- The gripping end of a prosthetic finger. Measure along the fingertip's axis from its base; the front is the gripping side.
- It goes over a resin stub, oval: 9.2 × 8.1 mm at 7.7, 8.3 × 6.8 at 12, 6.7 × 5.2 at 14.6, ending at 16.5.
- The finger's skin ends in a face slanted by 45°, low at the front, which crosses the axis at 9.5. There the finger is about 13.5 mm wide and 12 thick, and the pad should continue it.
- In a pinch the thumb's rubber meets it almost end-on, 15° to the front.
- Up to 20 N; skin grease, handling all day.
- 480 a year. The tip may reach 21 mm.

A pinch needs rubber where the fingertips meet, and that is the very end, not the front. So the pad is a cap over the whole tip, drawn over the stub and bonded. It has no edge in the pinch, where a stuck-on patch would peel.

NBR grips and stands skin grease. At 480 a year a simple press mould is worth having, and its core forms the hollow.

The slanted rim brings rubber far down the front, where things are held, and leaves the back short. The sides are a little over 2 mm thick. The hollow is 0.1 mm longer than the stub.

The rounded end is cut by a flat at 18.2 mm, tilted 15° to the front. It lies square to the thumb, so small things don't roll out, and about 1.6 mm of rubber remains over the stub. Two grooves, 0.6 mm wide and 0.25 mm deep, cross the front.

CAD program (CadQuery, mm):

```python
"""Finger pad."""

import math
import cadquery as cq

LOW = True, True, False


def polar(r, angle):
    return r * math.cos(math.radians(angle)), r * math.sin(math.radians(angle))


def plus(a, b):
    return tuple(p + q for p, q in zip(a, b))


TIP_ROWS = [(0, 2, 0, 7.2, 6.7, 6.5, 2.3, 2.3), (0, 9, 0, 6.8, 6.1, 5.8, 2.3, 2.3), (0, 14, 0, 6.1, 5.2, 4.8, 2.3, 2.3), (0, 17, 0, 4.9, 4, 3.6, 2.3, 2.3), (0, 18.6, 0, 2.9, 2.3, 2.1, 2.1, 2.1), (0, 19.2, 0, 0.9, 0.7, 0.7, 2, 2)]
PAD, PAD_SLANT, PAD_FLAT_TILT, PAD_GROOVE, PAD_CORE = (9.5, 18.2, (13.5, 15.5)), 45, 15, (0.6, 0.25), (0.68, 0.86)  # the core's share of the tip's width and length


def section(y, z, tilt, half, front, back, *fullness):
    """One rounded section of a limb; fullness 2 is an ellipse, 6 nearly square."""
    place, edges, steps = cq.Location((0, y, z), (1, 0, 0), tilt), [], 16
    for reach, power in zip((-front, back), fullness):
        fine = [cq.Vector(half * math.copysign(abs(c) ** (2 / power), c), reach * (abs(s) ** (2 / power) if 0 < k < 360 else 0), 0) for k in range(361) for c, s in [polar(1, k / 2)]]
        run = [0]
        for a, b in zip(fine, fine[1:]):
            run.append(run[-1] + (b - a).Length)
        points = [fine[0]]
        for k in range(1, steps):
            s = run[-1] * k / steps
            i = sum(r <= s for r in run) - 1
            points.append(fine[i] + (fine[i + 1] - fine[i]) * ((s - run[i]) / (run[i + 1] - run[i])))
        points.append(fine[-1])
        ways = [cq.Vector(0, math.copysign(run[-1] / steps, way * reach), 0) for way in (1, -1)]
        edges.append(cq.Edge.makeSpline(points, tangents=ways, parameters=list(range(steps + 1)), scale=False))
    return cq.Wire.assembleEdges(edges).moved(place)


def skin(rows, count):
    """A smooth solid through rows, laid at even steps on curves that don't overshoot them."""
    steps = [math.hypot(math.dist(a[:2], b[:2]), max(abs(v - u) for u, v in zip(a[3:6], b[3:6]))) for a, b in zip(rows, rows[1:])]
    rates = [[(v - u) / h for u, v in zip(a, b)] for a, b, h in zip(rows, rows[1:], steps)]
    slopes = [rates[0], *([2 * p * q / (p + q) if p * q > 0 else 0 for p, q in zip(a, b)] for a, b in zip(rates, rates[1:])), rates[-1]]
    wires = []
    for i in range(count):
        s, k = i * sum(steps) / (count - 1), 0
        while k < len(steps) - 1 and s > steps[k]:
            s, k = s - steps[k], k + 1
        t, h = s / steps[k], steps[k]
        wires.append(section(*[(1 + 2 * t) * (1 - t) ** 2 * a + t * (1 - t) ** 2 * h * p + t * t * (3 - 2 * t) * b + t * t * (t - 1) * h * q for a, b, p, q in zip(rows[k], rows[k + 1], slopes[k], slopes[k + 1])]))
    return cq.Workplane(obj=cq.Solid.makeLoft(wires))


def inset(rows, wall):
    """The rows of the room behind a wall."""
    room = []
    for k, row in enumerate(rows):
        a, b = rows[max(k - 1, 0)], rows[min(k + 1, len(rows) - 1)]
        slopes = [(b[i] - a[i] + side * (b[0] - a[0])) / (b[1] - a[1]) for i, side in ((3, 0), (4, -1), (5, 1))]
        room.append((*row[:3], *(size - wall * math.hypot(1, slope) for size, slope in zip(row[3:6], slopes)), *row[6:]))
    return room


def over_rim(size):
    """The end of a tip beyond its pad's slanted rim."""
    rim = [plus((0, size[0]), polar(r, PAD_SLANT)) for r in (-15, 15)]
    return cq.Workplane("YZ").polyline([*rim, (rim[1][0], 30), (rim[0][0], 30)]).close().extrude(20, both=True)


def pad_core(rows, play=0):
    """The stub of the tip that the pad is drawn over."""
    wide, long = PAD_CORE
    return skin([(0, long * row[1] + play, 0, *(wide * v + play for v in row[3:6]), *row[6:]) for row in rows], 10)


rows = TIP_ROWS
size = PAD

_, flat, grooves = size
rubber = (
    skin(rows, 16)
    .intersect(over_rim(size))
    .cut(pad_core(rows, 0.1))
    .cut(
        cq.Workplane("XY")
        .box(20, 20, 5, centered=LOW)
        .rotate((0, 0, 0), (1, 0, 0), PAD_FLAT_TILT)
        .translate((0, 0, flat))
    )
)

floor = skin(inset(rows[:-1], PAD_GROOVE[1]), 12)
for z in grooves:
    groove = cq.Workplane("XY", origin=(0, -5, z)).box(20, 10, PAD_GROOVE[0], centered=LOW)
    rubber = rubber.cut(groove.cut(floor))

result = rubber
```
